Background: a crank turns a worm, and one gear passes the motion on to a rack, raising a drill press table. The gear travels with the table.

Requirements, from the gear's axis:
- Worm: single start, right-hand, normal module 2, 24 mm pitch diameter, lead angle 4.8 degrees. Its axis crosses at right angles, 30.06 mm above.
- Rack: normal module 2, 20 degrees, 20 mm wide, teeth slanted 4.8 degrees, rising to the right as seen from the gear. Its pitch line is 18.06 mm to the side.
- Axle: a fixed, hardened 10 mm pin on which the gear turns.
- Pocket in the housing: 20 mm wide, at least 22 mm radius.
- Load: 3,000 N at the rack, when the drill pushes on a table that has not been clamped.
- Slow, occasional turning by hand, with grease.
- Quantity: 1,500 a year.

One set of teeth has to suit two partners. A hollow-throated worm wheel would fit the worm more closely but could not roll along a flat rack. A plain right-hand helical gear slanted at the worm's lead angle, 4.8 degrees, meshes with both.

The distances fix its size: 30.06 less the worm's 12 mm leaves a pitch radius of 18.06 mm, which is 18 teeth. The outside is 40.1 mm. An 18 mm width leaves 1 mm on each side in the pocket and stays within the rack.

At 3,000 N the tooth root sees about 3,000 / (18 x 2 x 0.31) = 270 MPa, so I choose 42CrMo4 over plain carbon steel. The teeth stay unhardened, which is acceptable for occasional hand use only. The blank is turned, bored to 10.05 mm to run on the pin, and hobbed.

CAD program (FreeCAD, mm):

```python
"""Lift gear, laid flat: its axis is z, from the middle of its width; in use +x points to the rack and +y up to the worm."""

from math import acos, asin, cos, degrees, pi, radians, sin, tan

import FreeCAD as App
import Part
from FreeCAD import Vector

EDGE = 0.5
RUN = 0.05
MODULE = 2
TOOTH = pi * MODULE


def polar(r, angle):
    return Vector(r * cos(radians(angle)), r * sin(radians(angle)), 0)


GEAR_TEETH = 18
GEAR_W = 18
AXLE_D = 10
BACKLASH = 0.2
WORM_D = 24
HELIX = degrees(asin(MODULE / WORM_D))  # the worm's lead angle; the teeth of gear and rack slant by as much
LIFT_PITCH = TOOTH / cos(radians(HELIX))
GEAR_R = LIFT_PITCH * GEAR_TEETH / 2 / pi


def flank(module, teeth, backlash, root, tip):
    """Points (radius, degrees from the tooth's middle) up an involute flank of 20 degrees."""
    base, involute = module * teeth / 2 * cos(radians(20)), lambda a: tan(a) - a
    half = (pi / 2 - backlash / module) / teeth + involute(radians(20))
    start = max(base, root + 0.2)
    return [(r, degrees(half - involute(acos(min(base / r, 1))))) for r in (root, start, (start + tip) / 2, tip)]


def toothed(module, teeth, z0, z1, twist, backlash=BACKLASH, clear=0):
    """An involute wheel with a tooth on +x at z = 0, its tips left to the turned blank; twist in degrees a millimetre."""
    r = module * teeth / 2
    side = flank(module, teeth, backlash, r - 1.25 * module, r + module + clear)
    last = polar(side[0][0], side[0][1] - 360 / teeth)
    edges = []
    for k in range(teeth):
        up, down = ([polar(r, 360 * k / teeth + way * a) for r, a in side] for way in (-1, 1))
        edges += [
            Part.LineSegment(last, up[0]).toShape(),
            Part.LineSegment(up[0], up[1]).toShape(),
            Part.Arc(up[1], up[2], up[3]).toShape(),
            Part.LineSegment(up[3], down[3]).toShape(),
            Part.Arc(down[3], down[2], down[1]).toShape(),
            Part.LineSegment(down[1], down[0]).toShape(),
        ]
        last = down[0]
    profile = Part.Wire(edges)
    profile.Placement = App.Placement(Vector(0, 0, z0), App.Rotation(Vector(0, 0, 1), twist * z0))

    spine = Part.Wire(Part.makeLine(Vector(0, 0, z0), Vector(0, 0, z1)))
    helix = Part.makeHelix(360 / twist, z1 - z0, 1)
    helix.translate(Vector(0, 0, z0))
    sweep = Part.BRepOffsetAPI.MakePipeShell(spine)
    sweep.setAuxiliarySpine(helix, True, 0)
    sweep.add(profile)
    sweep.build()
    sweep.makeSolid()
    return sweep.shape()


bottom = Vector(0, 0, -GEAR_W / 2)
blank = Part.makeCylinder(GEAR_R + MODULE, GEAR_W, bottom).cut(Part.makeCylinder((AXLE_D + RUN) / 2, GEAR_W, bottom))
blank = blank.makeChamfer(EDGE, [e for e in blank.Edges if isinstance(e.Curve, Part.Circle)])
blank.rotate(Vector(0, 0, 0), Vector(0, 0, 1), 180 / GEAR_TEETH)  # the seam falls in a gap, so no tooth tip is split

gear = blank.common(
    toothed(LIFT_PITCH / pi, GEAR_TEETH, -GEAR_W, GEAR_W, degrees(tan(radians(HELIX)) / GEAR_R), clear=0.2)
)

result = gear
Part.show(result)
```
